On the right foot of a soccer robot, this plate joins the ankle yoke above to four load cells below. Origin under the ankle, x forward, y outward, mm. The yoke has M3 clearance holes at x −58 and 15, y ±16. M5 screws hold the cells at x −23, −8, 4 and 19 on lines y −28 and 62, over spacers from x −29 to 25; the 12.7 mm wide cells reach x −83 and 79. A toe bar and a rail below it (x 64 to 76) share M3 screws at x 70, y −11, 17 and 45; these printed parts scatter by 0.3. An amplifier has M3 threads at x −20 and 16, y 34, and its cable needs a 22 mm hole at x −46, y 36. The inner side has 40 mm of room. The ankle can press the toe edge down with 8 N m. Six a year.

The plate must cover all four cells, which sets 164 × 104 mm, from x −84 to 80 and y −35 to 69. I laser-cut it from 3 mm 6061-T6, which gives the yoke's M3 screws a thread in the plate itself.

A plate this size is heavy at the end of a swinging leg. Under heel and toe I mill six pockets 2 mm deep, leaving ribs and rims. At the toe, 8 N m over 80 mm is 100 N. At the rear of the pockets, x 26, the lever is 54 mm and the ribbed section has about 42 mm³: 130 MPa, roughly half of yield. The pockets stop at x 63, so the toe rail sits on full thickness.

A 61 × 38 mm window under the yoke saves more. The toe holes are 3.6 mm, to take up the printed parts' scatter.

The part in CadQuery (millimetres):

```python
"""Right foot plate. It lies upside down: its top face is z = 0, and the pockets open at z = 3, the underside."""

import cadquery as cq

THICK = 3
CLEAR = {2: 2.2, 2.5: 2.7, 3: 3.2, 4: 4.3, 5: 5.3}
CABLE_HOLE = 22
YOKE_SPOTS = [(x, y) for x in (-58, 15) for y in (-16, 16)]
FOOT_HEEL, FOOT_TOE, FOOT_IN, FOOT_OUT = -84, 80, 35, 69
FOOT_X, FOOT_Y = (FOOT_HEEL + FOOT_TOE) / 2, (FOOT_OUT - FOOT_IN) / 2
CELL_HOLES = (5, 20)
CELL_GAP = 1
CELL_TRACK = 45
CELL_SCREWS = [way * (CELL_GAP + x) for way in (-1, 1) for x in CELL_HOLES]
TOE_SCREWS = (-28, 0, 28)
TOE_SCREW_X = 70
TOE_CLEAR = 3.6  # ISO 273 coarse, in bar and foot plate: the printed rail's inserts stray by 0.3 from end to end
FOOT_POCKET_XS, FOOT_POCKETS, FOOT_POCKET_DEPTH, FOOT_RIB = ((-80, -63), (26, 63)), 3, 2, 5  # under heel and toe, clear of the cells' spacers and the toe rail
AMPLIFIER_AT = (-2, 34)
AMPLIFIER_SCREWS = (-18, 18)
FOOT_CABLE_HOLE = (-46, 36)


def rounded_box(x0, y0, x1, y1, r):
    return (
        cq.Workplane("XY")
        .center((x0 + x1) / 2, (y0 + y1) / 2)
        .rect(x1 - x0, y1 - y0)
        .extrude(THICK)
        .edges("|Z")
        .fillet(r)
    )


pitch = (FOOT_IN + FOOT_OUT - FOOT_RIB) / FOOT_POCKETS
cells = [(FOOT_X + x, FOOT_Y + way * CELL_TRACK) for x in CELL_SCREWS for way in (-1, 1)]
toe = [(TOE_SCREW_X, FOOT_Y + y) for y in TOE_SCREWS]
amplifier = [(AMPLIFIER_AT[0] + x, AMPLIFIER_AT[1]) for x in AMPLIFIER_SCREWS]

plate = (
    rounded_box(FOOT_HEEL, -FOOT_IN, FOOT_TOE, FOOT_OUT, 3)
    .faces(">Z")
    .workplane(origin=(0, 0, 0))
    .pushPoints(cells)
    .hole(CLEAR[5])
    .pushPoints(toe)
    .hole(TOE_CLEAR)
    .pushPoints(amplifier)
    .hole(CLEAR[3])
    .pushPoints(YOKE_SPOTS)
    .hole(3)
    .pushPoints([FOOT_CABLE_HOLE])
    .hole(CABLE_HOLE)
)
plate = plate.cut(rounded_box(-52, -19, 9, 19, 5))  # under the yoke

for rear, front in FOOT_POCKET_XS:
    pockets = (
        cq.Workplane("XY", origin=((rear + front) / 2, FOOT_Y, THICK - FOOT_POCKET_DEPTH))
        .rarray(1, pitch, 1, FOOT_POCKETS)
        .rect(front - rear, pitch - FOOT_RIB)
        .extrude(FOOT_POCKET_DEPTH)
        .edges("|Z")
        .fillet(5)
    )
    plate = plate.cut(pockets)

result = plate
```
